Both hands of a tabletop robot, and the tip of the tail it leans on, end in this part, so 60 are needed a year. It mounts on an upright 20 mm wide, with four M2 threads on a 14 mm circle about the limb's centre line, and may reach up to 30 mm beyond that face. As a hand it hooks 50 g; as a tail tip it rests on the table, to which the limb slopes down at about 40 degrees as the robot stands, and can be pressed there with up to 20 N, about 20 mm from its mounting face, without scratching the table with a sharp end.

One shape can hook and prop if its end is bent over: the bend's outside is a smooth heel for the table, and the inside is the hook. I fold it from 1.5 mm 5052, 24 mm wide, with two bends.

A 20 mm high web bolts to the limb. From its edge a flat runs out 20.5 mm, then turns 45 degrees towards the limb's centre line for 8 mm, which ends 26 mm from the mounting face. On the tail the heel faces down, so the sheet's end rises from the table at about 45 − 40 = 5 degrees. With 20 N on the heel, the first bend sees at most 20 × 20.5 / (24 × 1.5² / 6) = 46 MPa, far below the 193 MPa yield.

Only three of the four threads are used. The fourth screw's head would sit in the first bend's inside radius. The free corners are rounded to 1.5 mm.

CAD program (CadQuery, mm):

```python
"""Paddle. Hand, and tip of the tail.

The origin lies on the axis of the limb's last joint, 33.5 mm behind the mounting face; x points out along the limb, z along that axis.
y points to the heel's side, which faces down on the tail.
"""

import math

import cadquery as cq

THIN, THICK = 1.5, 2.0  # each is bent with an inside radius of one thickness
CORNER_R = 1.5
M2_CLEAR = 2.4
SERVO_W = 20
SERVO_FAR = 30.5
BOLT_R = 7
BOLTS = [(BOLT_R, 0), (0, BOLT_R), (-BOLT_R, 0), (0, -BOLT_R)]
CRADLE_END = SERVO_FAR + 1 + THICK
PADDLE_W, PADDLE_END, PADDLE_TIP, PADDLE_BEND = 24, 54, 8, 45
PADDLE_BOLTS = [(x, y) for x, y in BOLTS if y <= 0]


def web_plane(x):
    """The plane across a link at x; its own x runs along the joint's axis."""
    return cq.Plane((x, 0, 0), (0, 0, -1), (1, 0, 0))


def edge_at(corner):
    """Selects the edge along z through a corner of the section."""
    return cq.selectors.NearestToPointSelector((*corner, 0))


half, bend = SERVO_W / 2, math.radians(PADDLE_BEND)
way = (math.cos(bend), -math.sin(bend))
tip = (PADDLE_END + way[0] * PADDLE_TIP, half + way[1] * PADDLE_TIP)
outside = [tip, (PADDLE_END, half), (CRADLE_END, half), (CRADLE_END, -half)]
inside = [
    (tip[0] - THIN * math.sin(bend), tip[1] - THIN * math.cos(bend)),
    (PADDLE_END - THIN * math.tan(bend / 2), half - THIN),
    (CRADLE_END + THIN, half - THIN),
    (CRADLE_END + THIN, -half),
]

piece = (
    cq.Workplane("XY", origin=(0, 0, -PADDLE_W / 2))
    .polyline(outside + inside[::-1])
    .close()
    .extrude(PADDLE_W)
)
for corner in outside[1:-1]:
    piece = piece.edges(edge_at(corner)).fillet(2 * THIN)
for corner in inside[1:-1]:
    piece = piece.edges(edge_at(corner)).fillet(THIN)

# corners of the tip and of the web's free end
piece = piece.faces("<Y or >(1,-1,0)").edges("not |Z").fillet(CORNER_R)

holes = (
    cq.Workplane(web_plane(CRADLE_END))
    .pushPoints(PADDLE_BOLTS)
    .circle(M2_CLEAR / 2)
    .extrude(THIN)
)

result = piece.cut(holes)
```
